This plate carries the inboard side of a robot's track drive in rain and grit; 40 a year. Measured along and up from midway between the axles, it takes bearings 5 wide with 1 mm flanges, 21 mm at (139.7, 0) under 1.3 kN and 19 mm at (72.2, 0); a bearing block, boss 28 mm at (-139.7, 0) and M4 screws at (-84.2, ±9), sliding 2 mm each way; an 8 mm shaft at (-69.7, 25); a 12 mm grommet at (-66, 0); M4 screws at (31, ±16), (±94, 34), (±78, -38.3), (±106, 63), (±106, -20); M4 ending in it at (±124.7, 52), (±153.7, 28), and M3 at (43, ±27), (103.5, ±30); 3 mm dowels at (31, ±8), (±106, 50), (±106, -7). A box sits at height 70, ground is at -51, and a motor alongside from -76 to 31 needs cooling.

Nearly everything here is a hole in one plane, so I cut the plate by laser from 4 mm aluminium 6061-T6. Four millimetres is what a bearing has behind its flange. Lead-ins take 0.4 mm of the seat at each face, so at 1.3 kN the larger one sees 1300 / (21 x 3.2) = 19 MPa.

A laser edge is too rough for bearings. Both seats and the shaft's hole are reamed in one jig, the seats 0.01 mm under size for a press fit. The dowel holes are drilled in the same jig.

The block's boss and its two screws get slots with 4 mm between end centres, which gives the 2 mm each way. Screws that end in the plate are tapped into it, and the others pass through 4.5 mm holes.

The top edge reaches the box at 70. The bottom lies at -45, 6 mm off the ground, and rises to -16 at both ends, so the lower corners stay inside the belt's curve. A slot of 60 by 36 mm beside the motor lets its heat out.

CAD program (CadQuery, mm):

```python
"""Inner plate."""

import cadquery as cq

PITCH = 12.7
SMALL_TEETH = 23
MAIN_BELT_TEETH = 67
AXLE_Y = (MAIN_BELT_TEETH - SMALL_TEETH) * PITCH / 4
TAKE_UP = 2  # the front axles' slots reach so far each way, to tension the main belts
FRAME_T = 4
SIDE_R = 45
MEMBER_Y = 106
MEMBER_SCREWS_Z = (63, -20)
MEMBER_DOWELS_Z = (50, -7)
DOWEL_D = 3
CHEEK_SCREWS = [(-15, 52), (14, 28)]
TRACK_POSTS = [(-94, 34), (94, 34)]
RUNNER_Z = -38.3
RUNNER_SCREW_Y = 78
PLATE_LEAD_Y = -66
GROMMET_D = 12
BLOCK_BOSS = 28
BLOCK_PAD = (49, 62)
BLOCK_SCREW_Z = 9
TENSION_D = 8
TENSION_Z = 25
CAM_D = 16
TENSION_Y = BLOCK_PAD[1] + CAM_D / 2 - AXLE_Y
AXLE_BEARING_D = 21
SPUR_M = 1.5
GEAR_TEETH = 49
PINION_TEETH = 41
CROSS_Y = AXLE_Y - SPUR_M * (GEAR_TEETH + PINION_TEETH) / 2
CROSS_BEARING_D = 19
BRACKET_Y = 31
BRACKET_SCREW_Z = 16
BRACKET_DOWEL_Z = 8
HOOD_SCREWS = [(y, side * z) for y, z in ((43, 27), (103.5, 30)) for side in (-1, 1)]
BOX_Z = 70
CLEARANCE = {1.6: 1.8, 2: 2.4, 2.2: 2.5, 2.5: 2.9, 3: 3.4, 4: 4.5, 5: 5.5, 6: 6.6}
LEAD_IN = 0.4
BEARING_TIGHT = 0.01


def both(half):
    return -half, half


AXLE_SEAT, CROSS_SEAT = AXLE_BEARING_D - BEARING_TIGHT, CROSS_BEARING_D - BEARING_TIGHT  # M7, for flanged bearings F6801 and F6800
BRACKET_SCREWS = [(BRACKET_Y, z) for z in both(BRACKET_SCREW_Z)]
RUNNER_SCREWS = [(y, RUNNER_Z) for y in both(RUNNER_SCREW_Y)]
TRACK_SCREWS = BRACKET_SCREWS + TRACK_POSTS + RUNNER_SCREWS
MEMBER_SCREWS = [(y, z) for y in both(MEMBER_Y) for z in MEMBER_SCREWS_Z]
BRACKET_DOWELS = [(BRACKET_Y, z) for z in both(BRACKET_DOWEL_Z)]
MEMBER_DOWELS = [(y, z) for y in both(MEMBER_Y) for z in MEMBER_DOWELS_Z]
DOWEL_FIT = DOWEL_D + 0.1
TENSION_FIT = TENSION_D + 0.03
BLOCK_SCREWS = [(sum(BLOCK_PAD) / 2, z) for z in both(BLOCK_SCREW_Z)]


def take_up_slots(plate):
    """The slots in which an idler block and its screws slide"""
    return (
        plate.pushPoints([(-AXLE_Y, 0)])
        .slot2D(2 * TAKE_UP + BLOCK_BOSS + 0.2, BLOCK_BOSS + 0.2)
        .cutThruAll()
        .pushPoints([(y - AXLE_Y, z) for y, z in BLOCK_SCREWS])
        .slot2D(2 * TAKE_UP + CLEARANCE[4], CLEARANCE[4])
        .cutThruAll()
    )


nose = AXLE_Y + 25
plate = (
    cq.Workplane("XY")
    .polyline([(-nose, BOX_Z), (-nose, -16), (-100, -SIDE_R), (100, -SIDE_R), (nose, -16), (nose, BOX_Z)])
    .close()
    .extrude(FRAME_T)
    .edges("|Z").edges(">>Y[1]").fillet(22)
    .edges("|Z").edges(">Y or <Y").fillet(5)
)

# bearing seats, with a lead-in at both ends
plate = (
    plate.faces(">Z").workplane(origin=(0, 0, 0))
    .pushPoints([(AXLE_Y, 0)]).hole(AXLE_SEAT)
    .pushPoints([(CROSS_Y, 0)]).hole(CROSS_SEAT)
    .edges("%CIRCLE").filter(lambda e: e.IsClosed()).chamfer(LEAD_IN)
)

plate = plate.faces(">Z").workplane(origin=(0, 0, 0))
plate = plate.pushPoints([(-25, 0)]).slot2D(60, 36).cutThruAll()  # lets the motor's heat out
plate = take_up_slots(plate)
plate = (
    plate.pushPoints(TRACK_SCREWS + MEMBER_SCREWS).hole(CLEARANCE[4])
    .pushPoints(BRACKET_DOWELS + MEMBER_DOWELS).hole(DOWEL_FIT)
    .pushPoints([(TENSION_Y, TENSION_Z)]).cskHole(TENSION_FIT, TENSION_FIT + 2 * LEAD_IN, 90)
    .pushPoints(HOOD_SCREWS).hole(3)
    .pushPoints([(end * (AXLE_Y + u), z) for end in (-1, 1) for u, z in CHEEK_SCREWS]).hole(4)
    .pushPoints([(PLATE_LEAD_Y, 0)]).hole(GROMMET_D)
)

result = plate
```
